- Core of an end stop on a robot joint. It carries a polyurethane sleeve that the moving arm runs into.
- Datum: the machined face of a casting.
- Below it: a bored seat, 45 across and 70 deep, with an M16 thread in its floor.
- Above it: the sleeve, 45 inside, 70 outside and 70 long, which must not slide off.
- Load: up to 65 kN across the pin, anywhere along the sleeve. It comes from the joint's peak drive torque and the arm's weight.
- The arm should meet the sleeve, not steel.
- A worn sleeve is changed on site.
- 300 a year.

The worst blow lands at the sleeve's outer end, 70 mm from the casting: 65 kN × 0.07 m = 4.6 kN m. A pin of 45 with a hole of 17.5 has a section modulus of 8,740 mm³, so it sees 520 MPa. That rules out mild steel. It is 42CrMo4, turned, hardened to 42 HRC (about 1,300 MPa tensile), ground and oiled.

A single M16 screw runs down the hole into the seat's floor. It only holds the pin in; the 70 mm of seat take the bending. With the screw out, pin and sleeve come away together.

The head is 56 across and 8 thick. It overlaps the sleeve's bore by 5.5 all round, and stays 7 inside its outside, so the arm touches polyurethane first.

The part in OpenSCAD (millimetres):

```openscad
// Stop pin.

$fn = 96;

// a polyurethane sleeve on a hardened pin, which stands in a bore
stop_long = 70;
stop_pin = 45;
stop_seat = 70;
stop_head = 56;

head_high = 8;
bore = 17.5;  // clearance for M16
broken = 0.5;  // outer corners

top = stop_long + head_high;

// A turned body along z, from its section (r, z)
rotate_extrude()
    polygon([
        // outside
        [stop_pin / 2 - broken, -stop_seat],
        [stop_pin / 2, -stop_seat + broken],
        [stop_pin / 2, stop_long],
        [stop_head / 2 - broken, stop_long],
        [stop_head / 2, stop_long + broken],
        [stop_head / 2, top - broken],
        [stop_head / 2 - broken, top],
        // inside
        [bore / 2 + broken, top],
        [bore / 2, top - broken],
        [bore / 2, -stop_seat + broken],
        [bore / 2 + broken, -stop_seat]
    ]);
```
